A drone's battery is strapped down on the floor of a plastic tray and must not creep about under the strap.
- Pack: 43 wide, 132 long, 370 g, its long edges rounded at 2.5 mm. Its underside lies 1 mm above the tray's floor.
- The tray is about 45 wide inside. Slots for the strap start 19 mm to each side of the middle and must stay open.
- A hard landing presses the pack down with 36 N.
- The pack is changed after each flight; whatever lies under it stays in the tray.
- 2,000 a year.

Grip is the job, so this is a sheet of non-slip foam, 1 mm thick to fill the given gap, with adhesive on its back to keep it in the tray.

It is 38 wide. That is the flat part of the pack's underside between the rounded edges, and it ends just where the strap's slots begin. At 110 long it stops 11 mm short of each end of the pack, so it needs no exact placing lengthwise. Sideways it has no room to spare: it is stuck down midway between the slots, and any foam that laps over one is trimmed off.

The landing's 36 N over some 4,170 mm² is under 0.01 MPa, so the foam isn't crushed. A steel-rule die cuts it, with 3 mm corners that don't peel when a pack is dragged over them.

CAD program (build123d, mm):

```python
"""Battery pad."""

from build123d import *

FOAM_T = 1
BATTERY_PAD, BATTERY_PAD_R = (38, 110), 3


def slab(width, length, height, radius):
    """A block with round upright edges that stands on z = 0."""
    with BuildPart() as block:
        with BuildSketch():
            RectangleRounded(width, length, radius)
        extrude(amount=height)
    return block.part


result = slab(*BATTERY_PAD, FOAM_T, BATTERY_PAD_R)
```
